- Holds two parallel deck plates of a small robot exactly 30 mm apart, face to face.
- Each plate is 2 mm thick with a 3.4 mm hole on the post's axis. An M3 × 6 pan-head screw comes through it from outside, at both ends.
- The nearest plate edge is 6 mm from the axis.
- Worst load: 60 N along the axis, if the whole payload sits over one post.
- It must be possible to stop the post turning while either screw is tightened.
- Dry indoor and outdoor use.
- 40,000 a year.

Forty thousand short pieces with a thread at each end are bar work, and free-cutting brass C360 turns and taps quickly. Hexagon bar, 5 mm across flats, gives a spanner its grip without any milling.

The bar is cut and faced to 30 mm, since this length alone sets the gap between the plates. Both ends are chamfered.

An M3 × 6 screw through a 2 mm plate leaves 4 mm in the post. The thread is 6 mm deep in an 8 mm drilled hole, so the screw clamps before it bottoms. The middle of the post stays solid.

The smallest section is at the chamfered ends: a 4.8 mm circle, 18.1 mm², less 7.1 mm² of hole leaves 11.0 mm². The 60 N load gives 5 MPa there, so the thread and the spanner flats decide the width, not the load.

The model, in build123d:

```python
"""Post."""

from math import radians, tan
from build123d import *

POST_AF, POST_L, POST_THREAD, POST_DRILL = 5, 30, 6, 8


def outline(corners):
    """A face from corners (x, y) or (x, y, radius)."""
    with BuildSketch() as sketch:
        with BuildLine():
            Polyline([c[:2] for c in corners], close=True)
        make_face()
        for x, y, radius in (c for c in corners if len(c) == 3):
            fillet(sketch.vertices().sort_by_distance((x, y, 0))[0], radius)
    return sketch.sketch.face()


def turned(profile):
    """The half section (radius, z) of a round piece, ready to revolve about Z."""
    return Plane.XZ * outline(profile)


def drill_point(d):
    return d / 2 / tan(radians(59))


with BuildPart() as post:
    with BuildSketch():
        RegularPolygon(POST_AF / 2, 6, major_radius=False)
    extrude(amount=POST_L)
    revolve(turned([(0, 0), (2.4, 0), (3, 0.6), (3, POST_L - 0.6), (2.4, POST_L), (0, POST_L)]), Axis.Z, mode=Mode.INTERSECT)
    tapped = [(0, 0), (1.5, 0), (1.5, POST_THREAD), (1.25, POST_THREAD), (1.25, POST_DRILL), (0, POST_DRILL + drill_point(2.5))]
    revolve(turned(tapped), Axis.Z, mode=Mode.SUBTRACT)
    revolve(turned([(r, POST_L - z) for r, z in tapped]), Axis.Z, mode=Mode.SUBTRACT)

result = post.part
```
